Two belts carry a silicon wafer, 150 mm across, 0.675 thick and 27 g, along at 260 mm/s until it runs against two fixed stops. From there an arm picks it up, so it must come to rest in the same place every time. You're designing the stop; 40 a year.

Heights are from the top of an aluminium deck, 10 mm thick. The wafer's underside runs at 100 mm. Its edge has one flat, 57.5 mm long, which may face any way, and fences beside the belts leave the wafer 0.4 mm of play to each side. For each stop the deck has an 8 mm through hole, 81 mm from the resting wafer's centre and 30 degrees to one side of its path. The arm's suction pad, 146 mm across, comes down on the wafer between the stops, then lifts it and swings away with the wafer's underside at 127 mm. The belts keep slipping under the stopped wafer. The edge must not chip, and some water drips here.

The hole is 81 mm from the wafer's centre and the edge is at 75, so a round pin of 12 mm diameter touches the edge exactly. Being round, it needs no alignment when it is fitted. The wafer's flat spans 45 degrees and the stops stand 60 apart, so one of them always meets the round edge, and with the fences it keeps the wafer's centre within 0.5 mm.

Acetal is soft enough not to chip silicon, and water doesn't harm it. The slipping belts push with little more than 0.1 N; the pin gives about 8.5 N per millimetre at the wafer's height, so under the resting wafer it bends by roughly 0.015 mm. The arrival is harder: 27 g at 260 mm/s carry 0.9 mJ, and a pin that takes it all bends by 0.46 mm and presses on the edge with about 4 N. That puts some 8 MPa in the peg, where acetal bears about 60, so the pin springs back.

It rises to 107 mm, 7 above the belts, so the wafer can't ride over it, and 20 mm below the wafer that the arm carries away. The suction pad passes it with 2 mm to spare. The top is chamfered.

Below the 12 mm shoulder, which sets the height, an 8.08 mm peg presses into the 8 mm hole. It is 10 mm long, flush with the deck's underside, with a chamfer to start it. The whole part is turned from ground rod, from both ends.

CAD program (build123d, mm):

```python
"""Wafer stop."""

import math
from build123d import *

WAFER_Z = 1140  # top of the belts; this and DECK_Z are from the floor, the part's own z from the deck's top
ADD, CUT = Mode.ADD, Mode.SUBTRACT
HERE = Location()
DECK_Z = (1030, 1040)
NEST_PIN = 12
NEST_PEG = 8


def outline(points):
    """A face through corners (u, v) or (u, v, radius)."""
    with BuildSketch(mode=Mode.PRIVATE) as sketch:
        with BuildLine():
            Polyline(*[p[:2] for p in points], close=True)
        make_face()
        for radius in sorted({p[2] for p in points if len(p) > 2}):
            corners = [p[:2] for p in points if p[2:] == (radius,)]
            fillet([v for v in sketch.vertices() if any(math.dist((v.X, v.Y), c) < 1e-4 for c in corners)], radius)
    return sketch.sketch


def turned(points, mode=ADD, at=HERE):
    """Revolves a section of (diameter, z) about z."""
    section = outline([(p[0] / 2, *p[1:]) for p in points])
    revolve(at * (Plane.XZ * section), Axis(at.position, Plane(at).z_dir), mode=mode)


def holes(*patterns, at=HERE):
    """Drills the piece for these screws; at: where it, or each of its copies, stands."""
    box = Compound(solids()).bounding_box(optimal=False)
    for pattern in patterns:
        drill = Solid.revolve(Face(Wire.make_polygon([(d / 2, 0, z) for d, z in pattern.section()])), 360, Axis.Z)
        add([drill.moved(seat) for seat in pattern.within(at, box)], mode=CUT)


def round_piece(section, *patterns, at=HERE):
    """A turned piece, drilled for its screws."""
    with BuildPart() as piece:
        turned(section)
        holes(*patterns, at=at)
    return piece.part


top, peg = WAFER_Z + 7 - DECK_Z[1], NEST_PEG + 0.08

result = round_piece([(0, -10), (peg - 1, -10), (peg, -9), (peg, 0), (NEST_PIN, 0), (NEST_PIN, top - 2), (NEST_PIN - 2, top), (0, top)])
```
